Design the thumb button that opens a tester's release valve. It works inside a cap screwed over the valve, and mustn't fall out.

Heights are from the flat that the cap stands on. The cap is 10 mm high. It guides the button in a 6 mm bore from 5.2 to 10; below that is a 7 mm chamber with a 1.2 mm vent through its wall at 4.55. The valve's housing ends at 2.7 and can serve as the stop.

The valve core's pin, 1.6 across, stands up to 6.3, and some cores stand up to 0.8 higher; they must still shut. Pushing the pin in by 1 mm opens the valve. Round the pin a fixed bridge, 4 mm across, reaches 4.3. The gas comes up beside the pin and has to get out.

The valve pushes back with up to about 20 N. Thumbs will be oily and not always straight. 30,000 a year.

The travel follows from the pin: 0.8 mm of gap for a high one and 1.0 of push make 1.8. So the button's back rests at 4.5 and stops on the housing at 2.7.

A flange 6.8 across and 0.7 thick can't pass the 6 mm guide, which keeps the button in. The stem is 5.9, with 0.1 of play, and stands 6.2 mm out of the cap, still 4.4 when pressed.

The back has a recess 4.4 wide and 2.6 deep. It passes over the 4 mm bridge, and its floor pushes the pin. Gas collects there, so a 1.2 mm hole crosses it. Pressed, this hole lies below the guide and opens into the chamber, beside the cap's vent.

I turn it from C360 brass and nickel plate it. The guide is shorter than the stem's diameter, so a slanting push on a dry button will bind somewhat; it has to be greased.

The model, in FreeCAD:

```python
"""Button, with z = 0 at its back, which rests 4.5 mm above the flat that the cap stands on."""

import FreeCAD as App
import Part
from FreeCAD import Vector

CORE_TOP = 3.8
BUTTON_D = 5.9
BUTTON_TOP = 16.2
HOUSING_TOP = 2.7
RELEASE_CORE_Z = 2.5
VENT_D = 1.2
FLANGE_D, FLANGE_T, RECESS_D, BUTTON_VENT_Z = 6.8, 0.7, 4.4, 1.7
BUTTON_TRAVEL, BUTTON_GAP = 1.8, 0.8  # the gap lets a core whose pin stands high still shut
BUTTON_Z = HOUSING_TOP + BUTTON_TRAVEL
BUTTON_L = BUTTON_TOP - BUTTON_Z
RECESS_L = RELEASE_CORE_Z + CORE_TOP + BUTTON_GAP - BUTTON_Z
BUTTON = [(FLANGE_D, 0), (FLANGE_D, FLANGE_T), (BUTTON_D, FLANGE_T), (BUTTON_D, BUTTON_L - 0.5), (BUTTON_D - 1, BUTTON_L)]

profile = Part.makePolygon(
    [Vector(0, 0, 0), *[Vector(d / 2, 0, z) for d, z in BUTTON], Vector(0, 0, BUTTON_L), Vector(0, 0, 0)]
)
button = Part.Face(profile).revolve(Vector(0, 0, 0), Vector(0, 0, 1), 360)
recess = Part.makeCylinder(RECESS_D / 2, RECESS_L)
vent = Part.makeCylinder(  # lets the gas out of the recess
    VENT_D / 2, 2 * FLANGE_D, Vector(0, -FLANGE_D, BUTTON_VENT_Z), Vector(0, 1, 0)
)

result = button.cut(recess).cut(vent)
Part.show(result)
```
